This is the foot of a 900 kg milling machine, and its coolant tank. Positions in mm: x from the middle, y rearward from the column's way face, z from the floor.
1. Column: foot x ±180, y 35 to 295, at z 137; M16 bolts at x ±156, y 106 and 220; 10 mm dowels at x ±156, y 163. Under the foot a sheet lid, 236 x 206 and 1.9 thick with its middle at y 165, lies in a recess and closes the tank's core window.
2. Lifting pedestal: 150 across at (0, -190, 163), M10 screws at x ±60, 7,000 N down. Its 32 mm screw dips to z 78 and must stay dry.
3. Pump: 96 wide, hanging 112 deep from (-176, -90, 135), four M6 on a 146 circle.
4. Chip basket: 84 wide, 70 deep, from (186, -96, 135). A strainer plate 114 across lies over it, held by two M4 at x 135 and 237.
5. It holds 25 litres, can be drained, and returns spills.
6. It is levelled on the floor and bolted down.
7. 200 a year, without dies.

A closed tank that also carries a column is a hollow, stiff shape. At 200 a year that suits cast iron, poured in sand round two cores, one for the tank and one for the lifting screw's tube.

The tank is about 518 x 858 mm inside, less its posts and tube, so 25 litres stand 25,000,000 / 433,000 = 58 mm deep, well under the 9 mm deck. Three 8 mm ribs hold up the deck, one under the pedestal and two under the column's front and rear. They end 47 mm above the floor, so coolant still reaches the pump.

The lifting screw drops into a 54 mm tube cast through the tank, with an 8 mm wall that keeps it dry. The M16 threads go 35 mm deep into blind bosses, and the anchor holes pass through solid corner posts, so neither lets the tank leak. The anchor holes do open on the deck, though, and spills would run down them to the floor: once the machine is level, the 24 mm recess round each bolt must be filled with sealant before its washer goes on.

Underneath, only four corner feet touch the floor, 6 mm below the rest, so little is milled. A 10 mm rim keeps spills on the deck until they run back through the chip basket. The drain opens 1.5 mm above the tank's floor.

CAD program (build123d, mm):

```python
"""Base."""

from math import radians, tan
from build123d import *

X, Y, Z = Vector(1, 0, 0), Vector(0, 1, 0), Vector(0, 0, 1)
ADD, CUT, KEEP = Mode.ADD, Mode.SUBTRACT, Mode.INTERSECT
SEAT = 0.01
DRAFT = 1.05
STOCK = 4
CORNER = 6
BASE_W, BASE_L, BASE_H, TRAY_Z, RIM, BASE_SOLE, BASE_FOOT = 540, 880, 145, 135, 16, 6, (190, 330)
PUMP_HOLE, STRAINER_HOLE, LIFT_WELL, CORE_WINDOW = 104, 88, 54, (110, 70, 260)
ANCHORS = (234, 380)
PUMP_AT = (-176, -90, TRAY_Z)
PUMP_CIRCLE = 146
STRAINER_AT = (186, -96, TRAY_Z)
STRAINER_CIRCLE = 102
STRAINER_T = 1.52
BASKET_RIM = (94, 1)
TANK_LID = (8, 2)
LIFT_Y, PAD_W, PAD_Z = -190, 156, 163
COLUMN_Z = 137
COLUMN_FRONT = 35
COLUMN_BACK = 295
COLUMN_HALF = 180
POCKET_YS = (106, 220)
POCKET_ZS = (178, 268)
COLUMN_BOLT_X = 156


def at(point=(0, 0, 0), way=Z, turn=0):
    """A place whose z points along way, turned about it."""
    way = Vector(way).normalized()
    side = Y if abs(way.X) > 0.99 else X
    return Plane(Vector(point), x_dir=side - way * side.dot(way), z_dir=way).location * Rot(0, 0, turn)


def ring(place, circle, count, start=0):
    """Places on a bolt circle."""
    return [place * Rot(0, 0, start + 360 * k / count) * Pos(circle / 2, 0, 0) for k in range(count)]


def grid(place, us, vs):
    return [place * Pos(u, v, 0) for v in vs for u in us]


def lifted(places, height):
    return [place * Pos(0, 0, height) for place in places]


def outline(points, r=0):
    with BuildSketch() as sketch:
        Polygon(*points, align=None)
        if r:
            fillet(sketch.vertices(), r)
    return sketch.sketch


def oblong(us, vs):
    return [(us[0], vs[0]), (us[1], vs[0]), (us[1], vs[1]), (us[0], vs[1])]


def prism(place, points, length, r=0, mode=ADD):
    """An outline, extruded along the place's z."""
    extrude(place * outline(points, r), length, dir=Plane(place).z_dir, mode=mode)


def block(xs, ys, zs, r=0, along="z", mode=ADD):
    """A block between limits (one number: that far each way); the edges along one axis are rounded."""
    xs, ys, zs = (sorted(s) if isinstance(s, tuple) else (-s, s) for s in (xs, ys, zs))
    place, us, vs, ws = {"x": (at(X * xs[0], X), ys, zs, xs), "y": (at(Y * ys[1], -Y), xs, zs, ys), "z": (at(Z * zs[0]), xs, ys, zs)}[along]
    prism(place, oblong(us, vs), ws[1] - ws[0], r, mode)


def slope(height, draft=DRAFT):
    return abs(height) * tan(radians(draft))


def inset(points, by):
    """An outline moved inward."""
    corners = [Vector(p) for p in points]
    ways = [(b - a).normalized() for a, b in zip(corners, corners[1:] + corners[:1])]
    by *= 1 if sum(a.cross(b).Z for a, b in zip(corners, corners[1:] + corners[:1])) > 0 else -1
    return [tuple(c + Z.cross(u + v) * (by / (1 + u.dot(v))))[:2] for c, u, v in zip(corners, ways[-1:] + ways[:-1], ways)]


def drafted(place, points, height, r=0, edge=0, draft=DRAFT, mode=ADD):
    """An outline that narrows as it rises (or sinks) from the place; edge rounds its far end."""
    with BuildPart(mode=Mode.PRIVATE) as lump:
        loft([outline(points, r), Pos(0, 0, height) * outline(inset(points, slope(height, draft)), r)], ruled=True)
        if edge:
            fillet(lump.edges().group_by(Axis.Z)[-1 if height > 0 else 0], edge)
    add(place * lump.part, mode=mode)


def cell(place, points, height, draft=0, r=CORNER, mode=ADD):
    """A room of a core, with all its edges rounded."""
    with BuildPart(mode=Mode.PRIVATE) as room:
        loft([outline(points), Pos(0, 0, height) * outline(inset(points, slope(height, draft)))], ruled=True)
        fillet(room.edges(), r)
    add(place * room.part, mode=mode)


def about(u, v, half_u, half_v):
    return oblong((u - half_u, u + half_u), (v - half_v, v + half_v))


def rod(point, way, d, length, mode=ADD):
    with Locations(at(point, way) * Pos(0, 0, length / 2)):
        Cylinder(d / 2, length, mode=mode)


def holes(places, *steps, mode=CUT):
    """At each place, diameters to their depths along -z; a negative depth is a counterbore above it."""
    for d, depth in steps:
        with Locations(*lifted(places, -depth / 2)):
            Cylinder(d / 2, abs(depth), mode=mode)


def hole_table(*rows):
    """A casting's holes as one feature; each row is as for holes."""
    add([place * Solid.make_cylinder(d / 2, abs(depth)) for places, *steps in rows for d, depth in steps for place in lifted(places, -max(depth, 0))], mode=CUT)


PUMP, STRAINER, PEDESTAL = Pos(PUMP_AT), Pos(STRAINER_AT), Pos(0, LIFT_Y, PAD_Z)
PUMP_SCREWS = ring(Pos(0, 0, 12), PUMP_CIRCLE, 4, 45)
TANK_DRAIN, TANK_WINDOW = at((120, BASE_L / 2 - 1.5, 25), Y), oblong((-CORE_WINDOW[0], CORE_WINDOW[0]), CORE_WINDOW[1:])
STRAINER_SCREWS = ring(Pos(0, 0, STRAINER_T), STRAINER_CIRCLE, 2)
PEDESTAL_SCREWS = ring(Pos(0, 0, 19), 120, 2)
COLUMN_BOLTS = grid(Pos(0, 0, POCKET_ZS[0]), (-COLUMN_BOLT_X, COLUMN_BOLT_X), POCKET_YS)
COLUMN_DOWELS = grid(Pos(0, 0, COLUMN_Z), (-COLUMN_BOLT_X, COLUMN_BOLT_X), (sum(POCKET_YS) / 2,))
ANCHOR_HOLES = grid(Pos(0, 0, TRAY_Z), (-ANCHORS[0], ANCHORS[0]), (-ANCHORS[1], ANCHORS[1]))


def base_form():
    """Cast with its tray down; the flask parts at the underside."""
    x, y = BASE_W / 2, BASE_L / 2
    sole, tray = Pos(0, 0, BASE_SOLE), Pos(0, 0, TRAY_Z)
    with BuildPart() as form:
        drafted(sole, about(0, 0, x, y), BASE_H - BASE_SOLE, 14, 3, 1.5)
        drafted(Pos(0, 0, BASE_H), about(0, 0, x - RIM, y - RIM), TRAY_Z - BASE_H, 14, 4, 16, CUT)
        for u, v in about(0, 0, 1, 1):  # it stands on its corners
            drafted(sole, oblong((u * BASE_FOOT[0], u * x), (v * BASE_FOOT[1], v * y)), -BASE_SOLE - STOCK, 14, draft=3)
        drafted(tray, oblong((-COLUMN_HALF - 2, COLUMN_HALF + 2), (COLUMN_FRONT - 2, COLUMN_BACK)), COLUMN_Z + STOCK - TRAY_Z, 6, draft=10)
        drafted(tray, about(0, LIFT_Y, PAD_W / 2 + 1, PAD_W / 2 + 1), PAD_Z + STOCK - TRAY_Z, 6, draft=2)
        fillet([e for e in form.edges() if (e.center() - (0, LIFT_Y, TRAY_Z)).length < PAD_W and abs(e.center().Z - TRAY_Z) < 0.01], 4)
    return form.part


def base_hollow():
    """The coolant tank under three ribs, and the well of the lifting screw"""
    x, y, floor, deck = BASE_W / 2 - 11, BASE_L / 2 - 11, BASE_SOLE + 7, TRAY_Z - 9
    ribs = (-y - 4, LIFT_Y, COLUMN_FRONT + 5, COLUMN_BACK - 5, y + 4)
    with BuildPart() as core:
        cell(Pos(0, 0, floor), about(0, 0, x, y), 47)
        for front, back in zip(ribs, ribs[1:]):
            cell(Pos(0, 0, 30), oblong((-x, x), (front + 4, back - 4)), deck - 30)
        for u, v in about(0, 0, 1, 1):
            block((u * (ANCHORS[0] - 22), u * (x + 30)), (v * (ANCHORS[1] - 22), v * (ANCHORS[1] + 22)), (0, TRAY_Z), 20, mode=CUT)
        holes(lifted(COLUMN_BOLTS, TRAY_Z - POCKET_ZS[0]), (40, 48))
        holes(COLUMN_DOWELS, (30, 30))
        holes([PEDESTAL], (LIFT_WELL + 16, PAD_Z))
        block(CORE_WINDOW[0], CORE_WINDOW[1:], (deck - 1, COLUMN_Z + STOCK), 30)
        holes([PUMP], (PUMP_HOLE, 10), mode=ADD)
        holes([STRAINER], (STRAINER_HOLE, 10), mode=ADD)
        rod((0, LIFT_Y, BASE_SOLE), Z, LIFT_WELL, PAD_Z + STOCK - BASE_SOLE)
    return core.part


form, hollow = base_form(), base_hollow()
with BuildPart() as base:
    add(form)
    add(hollow, mode=CUT)
    block(BASE_W, BASE_L, (0, PAD_Z), mode=KEEP)
    block(COLUMN_HALF + 5, (0, COLUMN_BACK + 5), (COLUMN_Z, PAD_Z), mode=CUT)
    hole_table(
        (ANCHOR_HOLES, (24, 4), (18, TRAY_Z)),  # they also take the lifting eyes
        ([PUMP * p for p in PUMP_SCREWS], (6, 24)),
        ([STRAINER * p for p in STRAINER_SCREWS], (4, 14)),
        ([PEDESTAL * p for p in PEDESTAL_SCREWS], (10, 44)),
        (COLUMN_BOLTS, (16, 76)),
        (COLUMN_DOWELS, (10 - SEAT, 18)),
        ([STRAINER], (BASKET_RIM[0] + 1, BASKET_RIM[1])),
        ([TANK_DRAIN], (28, -STOCK), (20.96, 18)),
    )
    prism(Pos(0, 0, COLUMN_Z), inset(TANK_WINDOW, -TANK_LID[0] - 0.5), -TANK_LID[1], 30, CUT)

result = base.part
```
